At the foot of a gantry's lifting ram, one part ties the push tube and two guide rods together and carries the gripper. Take the tube's axis as datum. The rods, 30 mm in diameter, stand at x = 30 and y = 50 either side. Tube and rods stand on top, and each has an M12 thread in its lower end. Underneath lies the gripper's deck, with M10 threads at x = -68 and 98, both at y = 55 either side, and an opening from x = -28 to 52, 130 mm wide. A valve on the deck begins at x = 133. The drive can push or pull 4.2 kN through the tube. The rods find their own spacing in bearings above. Indoors; 12 a year.

All the joints lie in two parallel planes, so a flat plate does the job: S235, laser cut, 200 x 150 x 20 mm.

If the full 4.2 kN acts at the tube and the gripper is held at its two screw rows, 166 mm apart, the bending is 4,200 × 68 × 98 / 166 = 169 N m. Through the centre hole, the plate has 9,100 mm³, which gives 19 MPa. The thickness thus goes mostly to stiffness.

Three 13.5 mm holes take the M12 screws from below, with their heads in the deck's opening. The play lets rods and tube settle where their bearings want them before the screws are tightened, so laser-cut holes are accurate enough. Four 11 mm holes take the gripper's screws from above. The plate ends at x = 115, 18 mm before the valve.

The model, in CadQuery:

```python
"""Yoke."""

import cadquery as cq

BOTH = (-1, 1)
CLEAR = {3: 3.4, 4: 4.5, 5: 5.5, 6: 6.6, 8: 9, 10: 11, 12: 13.5, 16: 17.5, 20: 24}
ROD_X = 30
ROD_Y = 50
RODS = [(ROD_X, b * ROD_Y) for b in BOTH]
YOKE_T, YOKE_FROM, YOKE_TO, YOKE_D = 20, -85, 115, 150
YOKE_SCREWS = [(x, b * 55) for x in (-68, 98) for b in BOTH]

yoke = (
    cq.Workplane("XY")
    .moveTo((YOKE_FROM + YOKE_TO) / 2, 0)
    .rect(YOKE_TO - YOKE_FROM, YOKE_D)
    .extrude(YOKE_T)
    .edges("|Z")
    .fillet(15)
    .faces(">Z")
    .workplane(origin=(0, 0, 0))
    .pushPoints([(0, 0), *RODS])
    .hole(CLEAR[12])
    .pushPoints(YOKE_SCREWS)
    .hole(CLEAR[10])
)

result = yoke
```
